When a three-jaw gripper lets go, a sprung plate between its fingers pushes the work into the chuck. Design that plate. Datum: its underside, z = 0, and the gripper's axis; jaws at 0°, 120°, 240°.
- It sits on three 12 mm posts at radius 43, at 60°, 180° and 300°, each with an M6 thread.
- Springs push each post up with 49 N, and with 72 N when the plate is pressed 9 mm down onto the cover.
- Fingers 22 mm wide stand beside it, starting at radius 21 when closed.
- M8 bolts at radius 63, in line with the posts, have 13 mm heads and must lift out past it.
- Nothing may stand above its working face. Coolant mist and chips.
- 300 needed each year.

Fingers fill the three jaw directions, so the plate becomes a star with its arms over the posts. It is milled from 6061-T6 plate in one set-up and black anodised.

The arms end at radius 56, and a bolt head begins at 56.5, so the bolts come out with the star in place. Heads 17 mm wide give room for the countersinks. The necks are 12 mm wide, and hollows of 30 mm radius between them keep more than 6 mm from the closed fingers.

Thickness follows from the M6 countersunk screws: the sink is 4.45 mm deep, and 5.5 mm leaves a short straight hole under it. The screw heads then lie 1 mm below the face. Strength is ample. At the inner end of a neck, 72 N × 22 mm on a section 12 × 5.5 mm gives 26 MPa.

CAD program (CadQuery, mm):

```python
"""Star."""

from math import cos, hypot, radians, sin
import cadquery as cq

NOTCH_ANGLES = (60, 180, 300)
CLEARANCE = {"M5": 5.5, "M6": 6.6, "M8": 9, "M10": 10.5}
STAR_H = 5.5
STAR_R = 56
STAR_HEAD_W = 17
STAR_HEAD_R = 35
STAR_NECK_W = 12
STAR_HOLLOW, STAR_SHOULDER = 30, 2.2
STAR_SINK_D = 15.5
POST_R = 43


def polar(r, angle, across=0):
    a = radians(angle)
    return r * cos(a) - across * sin(a), r * sin(a) + across * cos(a)


def circle_of(r, angles):
    return [polar(r, a) for a in angles]


def upright_edges_at(body, r):
    return body.edges("|Z").filter(lambda e: abs(hypot(e.Center().x, e.Center().y) - r) < 0.1)


def star_outline():
    neck, head = STAR_NECK_W / 2, STAR_HEAD_W / 2
    points = []
    for a in NOTCH_ANGLES:
        points += [
            polar(CROTCH_R, a - 60),
            polar(STAR_HEAD_R, a, -neck),
            polar(STAR_HEAD_R, a, -head),
            polar(STAR_R, a, -head),
            polar(STAR_R, a, head),
            polar(STAR_HEAD_R, a, head),
            polar(STAR_HEAD_R, a, neck),
        ]
    return points


CROTCH_R = STAR_NECK_W / 2 / sin(radians(60))  # where neighbouring necks meet
ROOT_R = hypot(STAR_HEAD_R, STAR_NECK_W / 2)  # where a neck meets its head

star = cq.Workplane("XY").polyline(star_outline()).close().extrude(STAR_H)
star = upright_edges_at(star, CROTCH_R).fillet(STAR_HOLLOW)
star = upright_edges_at(star, ROOT_R).fillet(STAR_SHOULDER)
star = (
    star.faces(">Z")
    .workplane(origin=(0, 0, STAR_H))
    .pushPoints(circle_of(POST_R, NOTCH_ANGLES))
    .cskHole(CLEARANCE["M6"], STAR_SINK_D, 90)
)

result = star
```
